On the flank of a drone's arm, this piece holds and covers a 2.4 GHz antenna strip, 36 x 5 x 0.8 mm, in rain. Take x along the arm from its hinge, y from the arm's centreline and z from its underside. The arm's flank is at y = 8.25, and its rounded back rises from z = 11.4 at x = 15 to 20.8 at x = 92. An aluminium spar inside has its flank at y = 5.75, and the antenna should keep 4 mm from it. The antenna's lead enters the arm at x = 58, z = 6.8. The arm offers an M2 thread in the spar at x = 26, z = 5.4, and a pocket in its flank at x = 81.5, 5.6 mm long, from z = 8.4 to 12.6 and as deep as the spar, which narrows to y = 3 there, with a 2 mm screw coming down into it at y = 5.75. When the arm folds, the fuselage comes to y = 13.2. There is no load but air and handling. We build 100 a year.

Radio has to pass, so it is unfilled PA12, powder printed. The shell runs from x = 15 to 92 and stands out to y = 12.5, which leaves 0.7 mm to the fuselage when folded. Its top follows the arm's back, 1.6 mm lower, and its inside fits the flank with 0.2 mm of play.

The antenna is stuck to the inside of the outer wall, which is 1.4 mm thick there. That puts the strip's inner face at y = 10.3, 4.5 mm from the spar. The room for it is 37 mm long and opens toward the arm, so the lead goes straight across into its hole.

At the outer end a tongue 5 mm long and 4 mm high enters the arm's pocket, and the screw from above cuts its thread in a 1.6 mm hole. At the inner end a 5 mm boss bears on the flank round the M2 screw, whose head ends almost flush, 0.1 mm proud.

The model, in CadQuery:

```python
"""Rear antenna fairing. Heights count from the ground, 95 mm below the arm's underside."""

import cadquery as cq

ARM_Z = 95
ARM_R = 8.25
ARM_EDGE = 2.5
ARM_ROOT_TOP, ARM_PEAK, PEAK_AT = 105.5, 116.5, 98
LID_SCREW_Y = 5.75
FAIRING_FROM, FAIRING_TO, FAIRING_Y = 15, 92, 12.5
TONGUE_AT = 81.5
BLOCK_Y = 16
TONGUE_Z = (103.4, 107.6)
SIDE_SCREW_AT = 26
SIDE_SCREW_Y = 10.6
ANTENNA_AT = 68
ANTENNA = (36, 0.8, 5)
ANTENNA_Z = 97.5
KNUCKLE_SLOT = (97.8, 103)
LEAD_Z = sum(KNUCKLE_SLOT) / 2
FLOOR_Z = 90.5
PILOT_2 = 1.6

XY = cq.Plane.named("XY")
ALONG_Y = cq.Plane((0, 0, 0), xDir=(0, 0, 1), normal=(0, 1, 0))  # spots are (z, x), levels are y


def rounds(spots, d, start, end, plane=XY):
    """Bosses or holes square to a plane, between two levels."""
    return cq.Workplane(plane).workplane(offset=start).pushPoints(spots).circle(d / 2).extrude(end - start)


def block(x0, x1, y0, y1, z0, z1):
    return cq.Workplane("XY", origin=(x0, y0, z0)).box(x1 - x0, y1 - y0, z1 - z0, centered=False)


def rectangle(y0, y1, z0, z1):
    return cq.Sketch().polygon([(y0, z0), (y1, z0), (y1, z1), (y0, z1), (y0, z0)])


def loft_along(section, start, end):
    return (
        cq.Workplane("YZ", origin=(start, 0, 0))
        .placeSketch(section(start), section(end).moved(cq.Location((0, 0, end - start))))
        .loft(ruled=True)
    )


def arm_top(s):
    return ARM_ROOT_TOP + (ARM_PEAK - ARM_ROOT_TOP) * (s - 8) / (PEAK_AT - 8)


def arm_beam(start, end, wall=0.0):
    """The round-backed beam, which deepens toward the motor."""

    def section(s):
        half = ARM_R - wall
        return (
            rectangle(-half, half, ARM_Z + wall, arm_top(s) - wall)
            .vertices(">Y")
            .fillet(ARM_R - 0.5 - wall)
            .reset()
            .vertices("<Y")
            .fillet(max(ARM_EDGE - wall, 1))
            .reset()
        )

    return loft_along(section, start, end)


TONGUE_SCREW = [(TONGUE_AT, LID_SCREW_Y)]
SIDE_SCREW = [(LEAD_Z, SIDE_SCREW_AT)]


def make_rear_fairing():
    def section(s):
        return (
            rectangle(LID_SCREW_Y + 1, FAIRING_Y, ARM_Z, arm_top(s) - 1.6)
            .vertices(">X and >Y")
            .fillet(5)
            .reset()
            .vertices(">X and <Y")
            .fillet(2)
            .reset()
        )

    plan = (
        cq.Workplane("XY", origin=(0, 0, FLOOR_Z))
        .polyline([
            (FAIRING_FROM, 0),
            (FAIRING_TO, 0),
            (FAIRING_TO, ARM_R + 1.5),
            (FAIRING_TO - 4, FAIRING_Y + 0.5),
            (FAIRING_FROM + 3.5, FAIRING_Y + 0.5),
            (FAIRING_FROM, ARM_R + 1.5),
        ])
        .close()
        .extrude(120 - FLOOR_Z)
    )

    fairing = (
        loft_along(section, FAIRING_FROM, FAIRING_TO)
        .intersect(plan)
        .cut(arm_beam(10, FAIRING_TO + 1, -0.2))
        .cut(block(0, FAIRING_TO, 0, ARM_R + 0.2, FLOOR_Z, ARM_Z + ARM_EDGE))
        .cut(block(TONGUE_AT - 2.5, FAIRING_TO, 0, ARM_R + 0.2, FLOOR_Z, 120))
    )
    # the antenna's room, the tongue and the side screw's seat
    return (
        fairing
        .cut(block(ANTENNA_AT - ANTENNA[0] / 2 - 0.5, ANTENNA_AT + ANTENNA[0] / 2 + 0.5, 0, FAIRING_Y - 1.4, ANTENNA_Z - 0.3, ANTENNA_Z + ANTENNA[2] + 0.3))
        .union(block(TONGUE_AT - 2.5, TONGUE_AT + 2.5, LID_SCREW_Y - 2.5, ARM_R + 1, TONGUE_Z[0] + 0.2, TONGUE_Z[1]))
        .cut(rounds(TONGUE_SCREW, PILOT_2, *TONGUE_Z))
        .union(rounds(SIDE_SCREW, 5, ARM_R, SIDE_SCREW_Y, ALONG_Y))
        .cut(rounds(SIDE_SCREW, 2.3, 0, FAIRING_Y, ALONG_Y))
        .cut(rounds(SIDE_SCREW, 4.2, SIDE_SCREW_Y, BLOCK_Y, ALONG_Y))
    )


result = make_rear_fairing()
```
